The job is the rubber of a rolling diaphragm that senses water pressure from below and lifts a valve stem by up to 4.4 mm. A formed polyester cloth, 0.3 mm thick, lies on its dry upper side, carries the tension and hooks over the rim. The cloth has an 11 mm centre hole.

Heights are from the frame's rim face. At the rim, a channel of 47.4 mm mean diameter, 2.6 mm wide and 2.2 mm deep, takes the edge. Inside it the frame's land lies at −1.2 mm. A hard ring with a 42.6 mm bore covers both at 0 and rises to +4 mm.

At the centre, with the stem down, the rubber and cloth are clamped between a 33 mm support at −3.2 mm and a metal plate at −2 mm, round an 8 mm stem. Water at 5 to 40 °C, normally up to 6 bar, 16 bar in a fault. Yearly need: 100,000.

Both clamps leave exactly 1.2 mm, so cloth and rubber together are 1.2 mm and the hard parts meet before the web is crushed. Sealing is left to two thicker places. The rim bead, with its cloth, is 2.8 mm high in the 2.2 mm channel, a squeeze of 21%, and its 1.5 mm width leaves the rubber room to spread. Round the stem a lip stands 0.35 mm above the cloth, and the 7.4 mm hole stretches onto the 8 mm stem.

Between the clamps the web rises in a fold to 3 mm above the rim. The fold rolls as the stem moves, so the rubber bends instead of stretching. It spans under 5 mm, which keeps the cloth's tension low: 1.6 N/mm² × 4.8 / 2 = 3.8 N per mm of edge at 16 bar.

The material is EPDM, compression moulded onto the cloth.

CAD program (CadQuery, mm):

```python
"""Diaphragm."""

import cadquery as cq

CAGE_TOP = 21.4
HUB_TOP = 15.8
WEB_T, PLY_T, CLAMP_R, PLATE_R = 1.2, 0.3, 21.3, 16.5  # the diaphragm is so thick with its fabric ply
BEAD_R = 23.7
BEAD_W = 1.5
BEAD_H = 2.8
SUPPORT_T = 2.4
PLATE_Z = HUB_TOP + SUPPORT_T + WEB_T


def outline(points):
    """A face through (r, z) corners; a third number rounds that corner."""
    corners = [p[:2] for p in points]
    sketch = cq.Sketch().polygon([*corners, corners[0]])
    for p in points:
        if len(p) == 3:
            corner = cq.selectors.NearestToPointSelector((p[0], p[1], 0))
            sketch = sketch.reset().vertices(corner).fillet(p[2])
    return sketch.reset()


DIAPHRAGM_HOLE, PLY_HOLE, RIM_R, CENTRE, CROWN = 3.7, 5.5, BEAD_R + BEAD_W / 2, PLATE_Z - CAGE_TOP, 3


def fold(depth, inner):
    """The diaphragm's section at that depth under its dry side, from that radius over the fold."""
    legs = PLATE_R + 0.1 + depth, CLAMP_R - 0.1 - depth
    bend, roll = 0.4 + depth, (legs[1] - legs[0]) / 2 - 0.05
    return [
        (inner, CENTRE - depth),
        (legs[0], CENTRE - depth, bend),
        (legs[0] + 0.04, CROWN - depth, roll),
        (legs[1] - 0.02, CROWN - depth, roll),
        (legs[1], -depth, bend),
    ]


def ply_inside(inner=PLY_HOLE):
    return [*fold(PLY_T, inner), (RIM_R - PLY_T, -PLY_T, 0.2), (RIM_R - PLY_T, CENTRE - PLY_T)]


points = [
    *fold(WEB_T, DIAPHRAGM_HOLE),
    (RIM_R - BEAD_W, -WEB_T),
    (RIM_R - BEAD_W, -BEAD_H, 0.5),
    (RIM_R, -BEAD_H, 0.4),
    (RIM_R, CENTRE - PLY_T),
    *ply_inside()[::-1],
    (PLY_HOLE, CENTRE),
    (5, CENTRE + 0.35),
    (DIAPHRAGM_HOLE, CENTRE + 0.35),
]

result = cq.Workplane("XZ").placeSketch(outline(points)).revolve(360, (0, 0, 0), (0, 1, 0))
```
